Ten of these are needed a year, to carry a robot hand 30 mm above its saddle plate. The datum is the part's middle on the saddle. M5 screws go down into the carriage at (±35, -30) and (±35, -6) mm, and the saddle has 4.5 mm locating holes at (±35, -18). The palm plate above takes M4 screws at (±35, -43) and (±23.5, 42).

A power converter 26 x 40 mm and 11 mm high lies on the saddle at (0, 17), with lugs to y = -12 and 46. A circuit board of 88 x 68 x 1.6 mm must sit above it, centred on (0, 1), with holes at ±26 and ±18 from its centre and plugs along both sides in x. Cables have to be tied here. The fingers' push pulls the two front palm screws up with 54 N together, and the hand is driven sideways with up to 185 N.

This block is mostly room for other things, with fixings from two sides, so I print it in PA12 powder: 90 x 96 x 30 mm.

An arch 48 mm wide at the foot, 30 mm at the top and 14 mm high runs right through and clears the converter by 3 mm. Above a 1.5 mm web lies a bay 72 mm long, open at both sides for the plugs. Four posts hold the board at 18 mm.

Plastic creeps under a tight screw. Each M5 hole is therefore 7.3 mm wide for a steel sleeve 8 mm long, and the floor round it is 8.3 mm. The washer presses the floor down 0.3 mm and then bears on steel, so the print is clamped but doesn't carry the screw's full pull.

The palm's M4 screws go into melted-in inserts, which see 27 N each at the front. Two 4 mm pegs set the riser in place, and slanting 3.4 mm tunnels take cable ties.

The part in OpenSCAD (millimetres):

```openscad
// Riser.

$fn = 96;
eps = 0.01;

KEY_PITCH = 23.5;
RAIL_Y = [-54, -140];
CARRIAGE_TAPS = [for (x = [-35, 35], y = [-12, 12]) [x, y]];
HAND_Y = -26;
RISER_W = 90;
RISER_L = 96;
RISER_H = 30;
RISER_Y = -96;
RISER_R = 1.5;
ARCH_W = 48;
ARCH_TOP = 30;
ARCH_H = 14;
PEG_D = 4;
PEG_L = 3;
PEG_CHAMFER = 0.5;
BAY_Y = [-35, 37];  // the board's room in the riser, open at both sides
BAY_Z = 15.5;
SLEEVE_D = 7;
SLEEVE_L = 8;
SLEEVE_SINK = 10.6;
RISER_FLOOR = SLEEVE_L + 0.3;  // as printed; at 4 N m the washers press it down to the sleeves, so a thin print is clamped too
TIE_HOLE = 3.4;  // tunnels for the cables' ties
TIE_Z = 10;
TIE_CORNER = 8;
TIE_SILL_Y = -18;
PALM_BOLTS = [[-35, -139], [35, -139], [-KEY_PITCH, -54], [KEY_PITCH, -54]];
PCB_PILOT = 1.8;
HAND_PCB_AT = [0, 1, 18];
HAND_PCB_HOLES = [for (x = [-26, 26], y = [-18, 18]) [x, y]];
POST_D = 5.5;
PILOT_DEPTH = 6;
INSERT_D = 5;
INSERT_DEPTH = 10;

SADDLE_Y = (RAIL_Y[0] + RAIL_Y[1]) / 2;
RAIL_GAP = RAIL_Y[0] - RAIL_Y[1];
SADDLE_BOLTS = [for (p = CARRIAGE_TAPS) [p.x, p.y - RAIL_GAP / 2]];
SADDLE_PEGS = [for (x = [-35, 35]) [x, -RAIL_GAP / 2]];
RISER_SHIFT = [0, SADDLE_Y - HAND_Y - RISER_Y];
RISER_BOLTS = [for (p = SADDLE_BOLTS) p + RISER_SHIFT];
RISER_PEGS = [for (p = SADDLE_PEGS) p + RISER_SHIFT];
RISER_INSERTS = [for (p = PALM_BOLTS) [p.x, p.y - RISER_Y]];

// Upright cylinders at these points, between two heights.
module pins(points, d, z0, z1) {
    for (p = points)
        translate([p.x, p.y, z0])
            cylinder(d = d, h = z1 - z0);
}

module block() {
    linear_extrude(RISER_H)
        offset(r = RISER_R) offset(delta = -RISER_R)
            square([RISER_W, RISER_L], center = true);
}

module arch() {
    rotate([90, 0, 0])
        linear_extrude(RISER_L + 2, center = true)
            polygon([
                [-ARCH_W / 2, -1], [ARCH_W / 2, -1], [ARCH_W / 2, 0],
                [ARCH_TOP / 2, ARCH_H], [-ARCH_TOP / 2, ARCH_H], [-ARCH_W / 2, 0]
            ]);
}

module bay() {
    translate([-RISER_W, BAY_Y[0], BAY_Z])
        cube([2 * RISER_W, BAY_Y[1] - BAY_Y[0], RISER_H]);
}

module tie_tunnels() {
    for (side = [1, -1]) {
        // across the corner
        translate([side * (RISER_W / 2 + 2), TIE_CORNER + 2 - RISER_L / 2, TIE_Z])
            rotate([90, 0, -45 * side])
                cylinder(d = TIE_HOLE, h = 18);
        // from the side up to the bay's floor
        translate([side * (RISER_W / 2 + 2), TIE_SILL_Y, TIE_Z - 2])
            rotate([0, -45 * side, 0])
                cylinder(d = TIE_HOLE, h = 14);
    }
}

module peg() {
    translate([0, 0, -PEG_L])
        cylinder(d1 = PEG_D - 2 * PEG_CHAMFER, d2 = PEG_D, h = PEG_CHAMFER);
    translate([0, 0, -PEG_L + PEG_CHAMFER])
        cylinder(d = PEG_D, h = PEG_L - PEG_CHAMFER + eps);
}

module riser() {
    posts = [for (p = HAND_PCB_HOLES) [HAND_PCB_AT.x + p.x, HAND_PCB_AT.y + p.y]];

    difference() {
        union() {
            difference() {
                block();
                arch();
                bay();
            }
            pins(posts, POST_D, BAY_Z - eps, HAND_PCB_AT.z);
        }
        pins(posts, PCB_PILOT, HAND_PCB_AT.z - PILOT_DEPTH, HAND_PCB_AT.z + eps);
        pins(RISER_BOLTS, SLEEVE_D + 0.3, -eps, RISER_FLOOR + eps);
        pins(RISER_BOLTS, SLEEVE_SINK, RISER_FLOOR, RISER_H + eps);
        tie_tunnels();
        pins(RISER_INSERTS, INSERT_D, RISER_H - INSERT_DEPTH, RISER_H + eps);
    }
    for (p = RISER_PEGS)
        translate(p)
            peg();
}

riser();
```
